- Carries a robot's controller and two cooling fans inside a cart, and steadies the cart's side covers.
- Datum: top of the two rails it lies on; x from the cart's middle, y from the arm axis toward the back.
- Rails: at x ±120, with M5 threads at y −62 and 184.
- Posts in the corners leave y −99 to 231 free. The shelf slides in sideways; 30 mm at the back stay free for cables.
- Controller: 390 x 230 x 250 mm, 11 kg, M5 fixings at (±205, −7) and (±205, 131).
- Fans: 80 mm, in front, centred at x ±48 and 60 up, M4 on a 71.5 mm square.
- Side covers: inside faces at x ±264.5, M5 screws at y −3 and 160, 22 up.
- Indoors, dry. 100 a year.

One bent sheet can do all three jobs, so shelf, fan wall and cover brackets are cut from a single blank of 2.28 mm galvanised steel. Being zinc coated already, it needs no paint inside the cabinet.

The floor is 450 mm wide and runs from y −97 to 196. That clears the front posts by 2 mm and leaves 35 mm for cables behind. A 20 mm flange stiffens the back edge.

The front flange rises to 107 mm, with two 76 mm openings for the fans. Above 20 mm it is only 194 mm wide, enough for the pair. Four 30 mm tabs reach out to the covers and turn up 32 mm.

Nobody can hold a nut behind these faces once the cart is built, so the holes for controller, fans and covers are sized for self-clinching nuts. Four 5.5 mm holes take the screws into the rails.

CAD program (FreeCAD, mm):

```python
"""Lower shelf."""

import math
import FreeCAD as App
import Part
from FreeCAD import Vector

COVER = 3  # wall of the formed covers
HALF_WIDTH = 267.5
CUP_Y = -3
POST_X = 120
SHELF = 2.28
SHELF_HALF = 225
SHELF_Y = (-97, 195)
SHELF_SCREWS = [(x, y) for x in (-POST_X, POST_X) for y in (-62, 184)]
TAB_Y, TAB_WIDE, TAB_SCREW_Z = (CUP_Y, 160), 30, 22  # on the shelves' ends, for the side covers
FAN = 80
FAN_X = 48
FAN_RISE = 60
FAN_SCREWS = 71.5
CONTROLLER_WIDE, CONTROLLER_DEEP, CONTROLLER_AT = 390, 230, (0, 62)  # a bought box with a mounting ear at each side
CLEAR = {5: 5.5}  # clearance holes for screws
CLINCH = {4: 5.4, 5: 6.4}  # holes for self-clinching nuts
DOWN = Vector(0, 0, -1)


def bent(x, high, thick, radius):
    """Section in XZ of a sheet with both ends bent up, between these outer faces, with that inside radius."""
    outer = radius + thick
    left, right = x[0] + outer, x[1] - outer

    def on_bend(centre, r, angle):
        a = math.radians(angle)
        return Vector(centre + r * math.cos(a), 0, outer + r * math.sin(a))

    def bend(centre, r, start, end):
        return Part.Arc(*[on_bend(centre, r, a) for a in (start, (start + end) / 2, end)]).toShape()

    def line(a, b):
        return Part.LineSegment(a, b).toShape()

    left_out, left_in = Vector(x[0], 0, high[0]), Vector(x[0] + thick, 0, high[0])
    right_out, right_in = Vector(x[1], 0, high[1]), Vector(x[1] - thick, 0, high[1])
    return Part.Face(Part.Wire([
        line(left_out, on_bend(left, outer, 180)),
        bend(left, outer, 180, 270),
        line(on_bend(left, outer, 270), on_bend(right, outer, 270)),
        bend(right, outer, 270, 360),
        line(on_bend(right, outer, 360), right_out),
        line(right_out, right_in),
        line(right_in, on_bend(right, radius, 360)),
        bend(right, radius, 360, 270),
        line(on_bend(right, radius, 270), on_bend(left, radius, 270)),
        bend(left, radius, 270, 180),
        line(on_bend(left, radius, 180), left_in),
        line(left_in, left_out),
    ]))


def plain(at, along, d):
    """A drilled hole through the sheet."""
    return Part.makeCylinder(d / 2, SHELF + 0.4, Vector(*at) - along * 0.2, along)


def shelf(flange, tab):
    """Its front flange and the tabs at its ends stand so high; z = 0 lies on the rails."""
    section = bent((SHELF_Y[0], SHELF_Y[1] + SHELF / 2), (flange, 20), SHELF, 2.5)
    section = section.rotated(Vector(0, 0, 0), Vector(0, 0, 1), 90)
    body = section.translated(Vector(-SHELF_HALF, 0, 0)).extrude(Vector(2 * SHELF_HALF, 0, 0))
    for x in (-250, 97):
        notch = Part.makeBox(153, SHELF + 2, flange, Vector(x, SHELF_Y[0] - 1, 20))
        notch = notch.makeFillet(6, [e for e in notch.Edges if abs(e.Length - SHELF - 2) < 1e-6])
        body = body.cut(notch)
    end = HALF_WIDTH - COVER
    section = bent((-end, end), (tab, tab), SHELF, 2.5)
    tabs = [section.translated(Vector(0, y - TAB_WIDE / 2, 0)).extrude(Vector(0, TAB_WIDE, 0)) for y in TAB_Y]
    return body.multiFuse(tabs).removeSplitter()


def tab_holes():
    return [plain((side * (HALF_WIDTH - COVER), y, TAB_SCREW_Z), Vector(-side, 0, 0), CLINCH[5]) for side in (-1, 1) for y in TAB_Y]


def shelf_holes():
    ears = [(CONTROLLER_AT[0] + i * (CONTROLLER_WIDE / 2 + 10), CONTROLLER_AT[1] + j * round(0.3 * CONTROLLER_DEEP))
            for i in (-1, 1) for j in (-1, 1)]
    return [plain((*p, SHELF), DOWN, CLEAR[5]) for p in SHELF_SCREWS] + [plain((*p, SHELF), DOWN, CLINCH[5]) for p in ears]


def square(x, z, size):
    return [(x + i * size / 2, z + j * size / 2) for i in (-1, 1) for j in (-1, 1)]


def lower_shelf_holes():
    back = Vector(0, 1, 0)
    fans = [plain((x, SHELF_Y[0], z), back, CLINCH[4]) for side in (-1, 1) for x, z in square(side * FAN_X, FAN_RISE, FAN_SCREWS)]
    return shelf_holes() + fans + tab_holes() + [plain((side * FAN_X, SHELF_Y[0], FAN_RISE), back, FAN - 4) for side in (-1, 1)]


tray = shelf(FAN_RISE + 47, TAB_SCREW_Z + 10)
result = tray.cut(lower_shelf_holes())
Part.show(result)
```
